A welding torch must be held beside a robot's tool flange, stiff and repeatable after a change. The origin is the middle of a 63 mm adapter's lower face, which has M6 threads at x = ±22 mm and 4 mm pin holes at (13, 5) and (−13, −5). The torch clamp's middle lies at x = 239 mm, 98 mm below; the torch leans 9°, its lower end toward the flange's axis. The nozzle ends at x = 130 mm, 395 mm below the origin. The clamp's flat back, 34 mm from the torch's axis and 36 mm high, has two M6 threads 18 mm apart along the torch, and 4 mm pin holes 6 mm to either side and 13.5 mm up and down, diagonally. Cable drag and knocks reach 100 N at the torch; robot payload is scarce, and 200 are needed yearly.

Both faces are square to one plane that contains the torch and the flange's axis, so a flat plate cut in profile joins them without a bend or weld. I cut it by laser from 20 mm 6061. The thickness leaves 2 mm of metal outside the clamp's pins, which stand 6 mm off the middle.

The arm runs out nearly level, then turns down to the clamp. It is about 20 mm deep, and 16 mm just above the clamp. Under the adapter it is 22 mm deep, and an M6 hole leaves 13.4 mm of the width. There 100 N down at the clamp, at 217 mm, gives 21.7 N m on 1081 mm³, or 20 MPa. A level knock of 100 N on the nozzle's end, 384 mm below that section's middle, gives 38.4 N m, or 36 MPa. Where the arm is 16 mm deep, 326 mm above the nozzle's end, the same knock gives 32.6 N m on 853 mm³, or 38 MPa. 6061-T6 yields at about 240 MPa.

A laser's edge is too rough to locate a torch. Both seats are therefore cut with stock and milled, and the holes for two pins on each are reamed there. The screws pass through plain 6.6 mm holes and only clamp. Tumbling smooths the remaining edges.

CAD program (build123d, mm):

```python
"""Bracket, lying flat: x runs out to the torch, and y up from the tool flange's face, so that the adapter's lower face is at y = -14. The plate's middle plane is at z = 10."""

import math
from types import SimpleNamespace
from build123d import *

CLEAR = {2: 2.4, 2.5: 2.9, 3: 3.4, 4: 4.5, 5: 5.5, 6: 6.6, 8: 9, 10: 11}
BEND_R = 1.5
PRESS = 0.03  # a pressed dowel's hole is reamed so much under size
ISO_D = 63
ADAPTER_T, ADAPTER_SCREWS = 14, 44
BRACKET_T, BRACKET_H, BRACKET_KNEE, BRACKET_FOOT = 20, 22, (180, 2), 18
TORCH_AT, TORCH_TILT = (239, 112), 9  # clamp's middle, out from and below the tool flange
CLAMP_BACK = 34
CLAMP_H = 36
CLAMP_SCREWS = (24.5, 18)
PIN_D = 4
PIN_HOLE = 5.5
DOWN = (Align.CENTER, Align.CENTER, Align.MAX)
X, Y, Z = Vector(1, 0, 0), Vector(0, 1, 0), Vector(0, 0, 1)


def frame(origin, x, z):
    return Location(Plane(origin, x_dir=x, z_dir=z))


def ring(pcd, angles, z=0):
    """Points on a bolt circle: a count, or their angles."""
    angles = [360 * k / angles for k in range(angles)] if isinstance(angles, int) else angles
    return [(pcd / 2 * math.cos(math.radians(a)), pcd / 2 * math.sin(math.radians(a)), z) for a in angles]


def broken(corners):
    """A closed outline with its corners broken: a third number is a chamfer, or a radius if negative. Gives each point with the middle of the arc that leads to it, or None."""
    out = []
    for before, (u, v, *size), after in zip(corners[-1:] + corners[:-1], corners, corners[1:] + corners[:1]):
        here = Vector(u, v)
        if not size or not size[0]:
            out.append((here, None))
            continue
        a, b = (Vector(*before[:2]) - here).normalized(), (Vector(*after[:2]) - here).normalized()
        half = math.radians(a.get_angle(b)) / 2
        leg = size[0] if size[0] > 0 else -size[0] / math.tan(half)
        middle = None if size[0] > 0 else here + (a + b).normalized() * -size[0] * (1 / math.sin(half) - 1)
        out += [(here + a * leg, None), (here + b * leg, middle)]
    return out


def outline(corners, plane=Plane.XZ):
    """The sketch inside those corners; on XZ they are radius and height of a turned piece."""
    points = broken(list(corners))
    edges = [Edge.make_line(p, q) if m is None else Edge.make_three_point_arc(p, m, q) for (p, _), (q, m) in zip(points[-1:] + points, points) if (p - q).length > 1e-6]
    face = Face(Wire(edges))
    return plane * (face if face.normal_at().Z > 0 else -face)


def reamed(d, depth):
    """A blind dowel hole down from z = 0, with the drill's lead and point."""
    lead = d / 2 - 0.1
    return Solid.revolve(outline([(0, 0), (d / 2, 0), (d / 2, -depth), (lead, -depth), (lead, -depth - 1), (0, -depth - 1 - 0.36 * lead)]), 360, Axis.Z)


def cut(tool, places):
    with Locations(*places):
        add(tool, mode=Mode.SUBTRACT)


def drill(d, depth, places):
    """Plain holes down from each place."""
    with Locations(*places):
        Cylinder(d / 2, depth, align=DOWN, mode=Mode.SUBTRACT)


def flat(corners, holes=()):
    """A sheet's face on XY with round holes (x, y, d)."""
    with BuildSketch() as sketch:
        add(outline(corners, Plane.XY))
        for x, y, d in holes:
            with Locations((x, y)):
                Circle(d / 2, mode=Mode.SUBTRACT)
    return sketch.sketch


def oblong(x0, x1, y0, y1, r=0):
    return [(x0, y0, -r), (x1, y0, -r), (x1, y1, -r), (x0, y1, -r)]


def sheet(t, base, flanges=(), r=BEND_R):
    """Sheet work: the face that stays flat, and flanges (start, end, angle, face). A flange lies left of its edge and folds up by a positive angle; its face has x along the edge."""
    return SimpleNamespace(t=t, r=r, base=base, flanges=flanges)


def folded(work):
    with BuildPart() as piece:
        extrude(work.base, work.t, dir=Z)
        for start, end, angle, face in work.flanges:
            along = Vector(*end) - Vector(*start)
            edge = frame(Vector(*start), along.normalized(), Z)
            hinge = Axis((0, 0, work.t + work.r if angle > 0 else -work.r), X if angle > 0 else -X)
            add(edge * Solid.revolve(outline(oblong(0, along.length, 0, work.t)), abs(angle), hinge))
            add(edge * Solid.extrude(face.face(), Z * work.t).rotate(hinge, abs(angle)))
    return piece.part


ADAPTER_PINS = [frame((13 * side, 5 * side, -ADAPTER_T), X, -Z) for side in (-1, 1)]
TORCH = Pos(TORCH_AT[0], 0, -TORCH_AT[1]) * Rot(0, TORCH_TILT, 0)  # from the tool flange's face
BRACKET = frame((0, BRACKET_T / 2, 0), X, -Y)
BRACKET_SCREWS = [frame((x, 0, -ADAPTER_T - BRACKET_H), X, -Z) for x, _, _ in ring(ADAPTER_SCREWS, 2)]
SEAT_SCREWS = [TORCH * frame((-CLAMP_BACK - BRACKET_FOOT, 0, z), Z, -X) for z in (-CLAMP_SCREWS[1] / 2, CLAMP_SCREWS[1] / 2)]
CLAMP_PINS = [frame((-CLAMP_BACK, 6 * side, 13.5 * side), Z, -X) for side in (-1, 1)]
BRACKET_PINS = [pin * Rot(180, 0, 0) for pin in ADAPTER_PINS + [TORCH * pin for pin in CLAMP_PINS]]


def bracket_sheet(stock=0):
    """The plate's profile. Stock is what the laser leaves on the two seats for milling; the finished part has none."""
    seat = [(TORCH * Pos(x, 0, z)).position for x, z in ((stock - CLAMP_BACK, CLAMP_H / 2), (stock - CLAMP_BACK, -CLAMP_H / 2), (-CLAMP_BACK - BRACKET_FOOT, -CLAMP_H / 2), (-CLAMP_BACK - BRACKET_FOOT, CLAMP_H / 2), (-CLAMP_BACK, CLAMP_H / 2))]
    (knee, high), low, hub = BRACKET_KNEE, -ADAPTER_T - BRACKET_H, ISO_D / 2 + 2
    return sheet(BRACKET_T, flat([(-hub, stock - ADAPTER_T), (-hub, low, -5), (hub, low, -40), (knee - 15, -high - 21, -14), (seat[3].X, seat[3].Z, -8), (seat[2].X, seat[2].Z, -3), (seat[1].X, seat[1].Z),
                                  (seat[0].X, seat[0].Z), (seat[4].X, seat[4].Z), (knee, -high, -34), (hub, -ADAPTER_T), (hub - stock, stock - ADAPTER_T)]))


with BuildPart() as bracket:
    add(folded(bracket_sheet()))
    drill(CLEAR[6], BRACKET_H, [BRACKET.inverse() * p for p in BRACKET_SCREWS])
    drill(CLEAR[6], BRACKET_FOOT, [BRACKET.inverse() * p for p in SEAT_SCREWS])
    cut(reamed(PIN_D - PRESS, PIN_HOLE), [BRACKET.inverse() * p for p in BRACKET_PINS])

result = bracket.part
```
